Three separate carbon blades are joined to a drone's motor by this part, which turns at up to 2,900 rpm and must run true. The motor offers a 32 mm face with a 9.96 mm centring boss and four M3 threads on a 23 mm circle; each blade's flat root, 32 mm wide and 5 mm thick, begins 17 mm from the axis and lies on top, held by two M3 screws 27 mm out and 9 mm either side of its centreline, which come down through a clamping plate. A blade weighs 29 g, centred about 125 mm out, and lifts 17 N at about 230 mm; 400 are needed a year.

At 2,900 rpm each blade pulls with 0.029 kg x (304 rad/s)² x 0.125 m = 335 N and bends its root with 17 N x 0.203 m = 3.5 N m at the screws. If this part took all the bending alone, its net section there, 15 mm wide and 4 mm thick, would see about 85 MPa at full thrust. 7075-T6 is chosen for that repeated load.

The outline has three lobes, 28 mm wide and 36 mm long, with 12 mm fillets between them, where bending would start a crack. A 9 mm hole in each lobe saves mass.

A 10 mm bore centres the hub on the boss, so the four 3.2 mm screw holes need not. The blade screws thread straight into the 4 mm plate, which saves nuts above the motor. Milling holds the bore and its threads true to each other, and the part is then anodised.

The model, in FreeCAD:

```python
"""Propeller hub."""

import math
import FreeCAD as App
import Part
from FreeCAD import Vector

ARM_TURNS = (225, 135, 45, 315)  # directions of the four motor screws, in degrees
PROP_HOLES, PROP_BOSS = 23, 10  # four M3 on this circle round a centring boss
TANG_FROM = 17
TANG_TO = 36
BLADE_HOLES = ((27, 9), (27, -9))
PROP_HUB_T = 4
PROP_WEB = 12
PROP_LOBE_W = 28
PROP_EYE_AT = 24
PROP_EYE = 9


def turned(x, y, angle):
    return App.Rotation(Vector(0, 0, 1), angle).multVec(Vector(x, y, 0))


def ring_of(r, turns):
    return [turned(r, 0, turn) for turn in turns]


def plate(outline, holes, thickness):
    """A flat piece with holes by diameter."""
    drills = [
        Part.makeCylinder(d / 2, thickness + 2, place - Vector(0, 0, 1))
        for d, places in holes.items()
        for place in places
    ]
    return outline.cut(drills)


PROP_SCREWS = ring_of(PROP_HOLES / 2, ARM_TURNS)
BLADE_SCREWS = [turned(x, y, turn) for turn in (0, 120, 240) for x, y in BLADE_HOLES]
PROP_EYES = ring_of(PROP_EYE_AT, (0, 120, 240))


def upright_edges(shape):
    return [e for e in shape.Edges if e.BoundBox.ZLength > PROP_HUB_T / 2]


def prop_outline():
    half = PROP_LOBE_W / 2
    notch = half / math.tan(math.radians(60))  # where the sides of two lobes meet
    points = []
    for turn in (0, 120, 240):
        points += [turned(x, y, turn) for x, y in ((TANG_TO, -half), (TANG_TO, half), (notch, half))]
    outline = Part.Face(Part.makePolygon(points + points[:1])).extrude(Vector(0, 0, PROP_HUB_T))
    outline = outline.makeFillet(
        5, [e for e in upright_edges(outline) if math.hypot(e.CenterOfMass.x, e.CenterOfMass.y) > TANG_TO]
    )
    return outline.makeFillet(
        PROP_WEB, [e for e in upright_edges(outline) if math.hypot(e.CenterOfMass.x, e.CenterOfMass.y) < TANG_FROM]
    )


hub = plate(
    prop_outline(),
    {PROP_BOSS: [Vector(0, 0, 0)], 3.2: PROP_SCREWS, 3: BLADE_SCREWS, PROP_EYE: PROP_EYES},
    PROP_HUB_T,
)
hub = hub.makeChamfer(0.3, [e for e in hub.Edges if e.CenterOfMass.Length < 0.01])

result = hub
Part.show(result)
```
